Each pump has two of these sliding seals in its first stage, 6,000 a year, facing opposite ways in one 6.5 mm slot through a 42.94 mm rotor. The rotor turns at 1,400 r/min in a honed iron bore of 50 mm diameter and 32 mm length, whose centre lies 3.5 mm from the rotor's, so each seal travels 7 mm a turn and rubs at 3.7 m/s in warm oil, air and water vapour, with up to 0.1 MPa across it. Two coil springs, 3.8 mm in outside diameter and placed 4.5 mm either side of mid-length, push the pair apart with about 4 N each while their length varies from 17.4 to 18 mm.

Phenolic laminate is light and runs on oiled iron without scoring it, but it grows with heat and water. I therefore mill the vane 31.84 mm wide, 0.16 mm less than the bore's length, and 6.44 mm thick for the 6.5 mm slot.

It is 22 mm tall. Fully out, it still has 15 mm in the slot to guide it. The inner ends of the pair never come closer than 5.4 mm, so they can't meet and jam. Two pockets, 4.2 mm wide and 6 mm deep, take the springs and make up their working length.

The tip has a 4 mm radius. Because the bore is off centre, the line of contact wanders about 0.7 mm to each side of the middle, and the radius keeps it on a smooth curve.

Pressure on the exposed part is 0.1 × 7 × 31.84 = 22 N. At the slot's mouth this bends the vane with 22 × 3.5 / 220 = 0.35 MPa, so strength doesn't decide the thickness.

The model, in OpenSCAD:

```openscad
// High vane.

$fn = 96;

HIGH_T = 32;
VANE_T = 6.44;
VANE_L = 22;
VANE_TIP_R = 4;
VANE_W = HIGH_T - 0.16;  // the laminate grows with heat and water
POCKET_D = 4.2;
POCKET_L = 6;
POCKET_STEP = 9;
eps = 0.01;

half = VANE_T / 2;
tip_angle = asin(half / VANE_TIP_R);
tip_steps = 48;

module profile() {
    tip = [
        for (i = [0 : tip_steps])
            let (a = tip_angle * (1 - 2 * i / tip_steps))
            [VANE_TIP_R * sin(a), VANE_TIP_R * (cos(a) - 1)]
    ];
    polygon(concat(tip, [[-half, -VANE_L], [half, -VANE_L]]));
}

module blade() {
    difference() {
        linear_extrude(height = VANE_W, center = true)
            profile();
        for (z = [-POCKET_STEP / 2, POCKET_STEP / 2])
            translate([0, -VANE_L - eps, z])
                rotate([-90, 0, 0])
                    cylinder(h = POCKET_L + eps, d = POCKET_D);
    }
}

blade();
```
